- Turns a vehicle's deck by driving the toothed ring under it.
- Ring: 112 outer teeth, module 2.5, 20 degrees, 20 mm wide.
- The deck's drive must give 120 N m continuously and 300 N m at peak. The gearbox that carries the pinion gives 21.5 N m continuously.
- Gearbox shaft: 16 mm, with a 5 mm key. Its shoulder is level with the lower edge of the ring's teeth. The shaft ends 13.5 mm above that shoulder and has an M6 thread in its end.
- The gearbox can be placed to suit the pinion.
- A fixed cover lies 1 mm above the teeth.
- Both directions, frequent starts, little grease.
- 150 a year.

The torque sets the ratio: 120/21.5 is 5.6, so the pinion may have at most 20 teeth. I take all 20. Fewer would make the teeth weaker, and below 17 they would be undercut.

The pitch circle is 50 mm, which puts the gearbox 165 mm from the ring's centre. The teeth are 20 mm wide, like the ring's.

At the deck's peak the pinion carries 300/5.6 = 54 N m, or 2.1 kN at the teeth. That bends them with about 2,140/(20 x 2.5 x 0.32) = 134 MPa. Each pinion tooth meets the ring 5.6 times a turn, so wear matters more than strength. I choose 16MnCr5, hobbed and case-hardened, and grind the bore afterwards.

The cover leaves no room for a screw head on top. A recess, 22 mm wide and 6 deep, takes a 1.6 mm washer and the 3.3 mm head of an M6 button-head screw. A cap screw's head is 6 mm high and would strike the cover. The recess's floor is 0.5 mm above the shaft's end, so the screw clamps the pinion and not the shaft.

The part in FreeCAD (millimetres):

```python
"""Pinion."""

import math

import FreeCAD as App
import Part
from FreeCAD import Vector


def polar(radius, angle):
    return Vector(radius * math.cos(math.radians(angle)), radius * math.sin(math.radians(angle)), 0)


MODULE = 2.5
PINION_TEETH = 20
GEAR_W = 20
BACKLASH = 0.1
PINION_BORE, PINION_KEY, PINION_RECESS = 16, (5, 2.3), (22, 6)  # DIN 6885 keyway


def arc(radius, start, end):
    points = [polar(radius, angle) for angle in (start, (start + end) / 2, end)]
    return Part.Arc(*points).toShape()


def gear_outline(teeth):
    """Involute teeth, 20 degrees; one tooth stands on +x."""
    pitch = MODULE * teeth / 2
    base, tip, root = pitch * math.cos(math.radians(20)), pitch + MODULE, pitch - 1.25 * MODULE

    def involute(radius):
        angle = math.acos(base / max(radius, base))
        return math.tan(angle) - angle

    def half(radius):
        return math.degrees((math.pi * MODULE / 2 - BACKLASH) / (2 * pitch) + involute(pitch) - involute(radius))

    radii = [max(root, base) + (tip - max(root, base)) * share for share in (0, 0.1, 0.3, 0.6, 1)]
    step = 360 / teeth

    def flank(middle, side):
        """Edges of one side of a tooth, from the root outwards."""
        edges = []
        if root < base:
            ends = [polar(r, middle + side * half(r)) for r in (root, base)]
            edges.append(Part.LineSegment(*ends).toShape())
        curve = Part.BSplineCurve()
        curve.interpolate([polar(r, middle + side * half(r)) for r in radii])
        edges.append(curve.toShape())
        return edges

    edges = []
    for k in range(teeth):
        middle = k * step
        edges += flank(middle, -1)
        edges.append(arc(tip, middle - half(tip), middle + half(tip)))
        edges += reversed(flank(middle, 1))
        edges.append(arc(root, middle + half(root), middle + step - half(root)))
    return Part.Face(Part.Wire(edges))


def make_pinion():
    pinion = gear_outline(PINION_TEETH).extrude(Vector(0, 0, GEAR_W))
    pinion = pinion.cut(Part.makeCylinder(PINION_BORE / 2, GEAR_W))
    recess_d, recess_depth = PINION_RECESS
    pinion = pinion.cut(Part.makeCylinder(recess_d / 2, recess_depth, Vector(0, 0, GEAR_W - recess_depth)))
    key_w, key_depth = PINION_KEY
    pinion = pinion.cut(Part.makeBox(PINION_BORE / 2 + key_depth, key_w, GEAR_W, Vector(0, -key_w / 2, 0)))
    return pinion


result = make_pinion()
Part.show(result)
```
